Between a patrol robot's sloping deck and its upright drum of a torso, a visible base piece is needed.

Datum: where the torso's vertical axis meets the deck's top.

- The ABS deck rises 3 degrees toward the back, and is flat to 218 from the axis. It has a 296 mm hole. A light strip lies round its edge, and comes to about 214 from the axis at the nearest.
- The torso is 356 across. A light ring below it begins at a height of 138.
- A ring 349.8 across and 6 thick, which carries torso and light, must sit inside the top edge, flush with it.
- An emergency stop button with a 22 mm barrel faces backward at a height of 109. People hit it hard.
- Less than 3 kg rests on it, jolted over kerbs.
- Leads and a column pass inside.
- Rain; painted surface.
- 150 a year; little money for tools.

At this volume a vacuum-forming tool is the cheapest way to a smooth shell with a flange, and ABS takes paint and bonds to the deck. The wall is 3 mm. Forming the drum nearly doubles the sheet's area, so it takes 6 mm sheet to leave 3 on average.

The torso must stand upright on a deck that slopes. So the shape is sheared: its wall stays vertical while its foot follows the 3 degrees. The top is cut level at 138.

The wall is 178 in radius at the top, to match the torso, and widens downward by 1.1 degrees so that it leaves the tool. Inside, that gives a 350 mm bore for the ring. Over the lowest 96 mm it flares out to a flat lip of 213 radius, which stays 5 mm inside the deck's flat, just short of the light strip, and gives the adhesive a seat.

The stop button's hole, 22.3 mm, is drilled square to the drafted wall after forming.

The bare wall is too weak round that hole. A blow of 500 N on the button's 29.5 mm collar bends 3 mm of ABS to about 45 MPa, which is its yield. So a 3 mm ABS pad, 80 wide and 40 high with round ends, is bent to the bore and bonded inside, centred on the hole and drilled with it. Its top stays 3 mm below the ring. That makes 6 mm, and the stress under the collar falls to about a third. The button's nut sits 3 mm further in, and still grips.

CAD program (CadQuery, mm):

```python
"""Pedestal. Heights count from the ground, 429 under the brief's datum, and +y is the back.

The result is turned into the deck's coordinates: its origin is the datum, and its z stands square to the deck's top, 3 degrees off the vertical.
"""

import math
import cadquery as cq

WALL = 3  # of the formed shell
SWITCH_HOLE = 22.3
DECK_Z = 429
DECK_SLOPE = 3
TORSO_R = 178
WAIST_Z = 567
PEDESTAL_DRAFT, FLARE_R, FLARE_OUT, PEDESTAL_FOOT = 1.1, (27, 48), 207, 213  # the flare's width and half its height, where it runs out, and its edge
STOP_Z = 538  # the stop button, at the back
STOP_PAD = (80, 40)  # bonded inside, behind the stop button; as thick as the wall


def sin(degrees):
    return math.sin(math.radians(degrees))


def cos(degrees):
    return math.cos(math.radians(degrees))


def tan(degrees):
    return math.tan(math.radians(degrees))


DECK_TOP = cq.Plane(origin=(0, 0, DECK_Z), xDir=(1, 0, 0), normal=(0, -sin(DECK_SLOPE), cos(DECK_SLOPE)))


def on_deck(part):
    """A shape in the coordinates of the deck's top."""
    return cq.Workplane(obj=part.val().moved(cq.Location(DECK_TOP).inverse))


def pedestal_body(inset):
    """The pedestal's drum and flare. Sheared, so that its foot lies on the sloping deck and its wall stays upright."""
    foot = WALL - inset
    (a, b), top = FLARE_R, WAIST_Z - DECK_Z + 25
    wall = lambda z: TORSO_R + (WAIST_Z - DECK_Z - z) * tan(PEDESTAL_DRAFT)
    flare = cq.Edge.makeBezier(
        [
            cq.Vector(wall(2 * b), 2 * b, 0),
            cq.Vector(wall(b / 2), b / 2, 0),
            cq.Vector(FLARE_OUT - a * 0.8, WALL, 0),
            cq.Vector(FLARE_OUT, WALL, 0),
        ]
    )
    skin = [flare.positionAt(k / 12) + flare.tangentAt(k / 12).cross(cq.Vector(0, 0, 1)) * inset for k in range(13)]
    body = (
        cq.Workplane("XZ")
        .spline(skin, tangents=[flare.tangentAt(0), flare.tangentAt(1)])
        .lineTo(PEDESTAL_FOOT + 8, foot)
        .lineTo(PEDESTAL_FOOT + 8, -10)
        .lineTo(0, -10)
        .lineTo(0, top)
        .lineTo(wall(top) - inset, top)
        .close()
        .revolve(360, (0, 0), (0, 1))
    )
    shear = cq.Matrix([[1, 0, 0, 0], [0, 1, 0, 0], [0, tan(DECK_SLOPE), 1, DECK_Z], [0, 0, 0, 1]])
    return cq.Workplane(obj=body.val().transformGeometry(shear))


STOP_Y = TORSO_R + (WAIST_Z - STOP_Z + TORSO_R * tan(DECK_SLOPE)) * tan(PEDESTAL_DRAFT)
STOP_PLANE = cq.Plane(origin=(0, STOP_Y, STOP_Z), xDir=(1, 0, 0), normal=(0, cos(PEDESTAL_DRAFT), sin(PEDESTAL_DRAFT)))

pad = (
    cq.Workplane(STOP_PLANE)
    .slot2D(*STOP_PAD)
    .extrude(-20)
    .intersect(pedestal_body(WALL / 2))  # drawn into the wall, so that both make one solid
    .cut(pedestal_body(2 * WALL))
)

switch_hole = cq.Workplane(STOP_PLANE).workplane(offset=-3 * WALL).circle(SWITCH_HOLE / 2).extrude(6 * WALL)

pedestal = (
    pedestal_body(0)
    .intersect(cq.Workplane(DECK_TOP).workplane(offset=-20).circle(PEDESTAL_FOOT).extrude(220))
    .cut(cq.Workplane("XY", origin=(0, 0, WAIST_Z)).rect(500, 500).extrude(100))
    .cut(pedestal_body(WALL))
    .union(pad)
    .cut(switch_hole)  # through wall and pad
)

result = on_deck(pedestal)
```
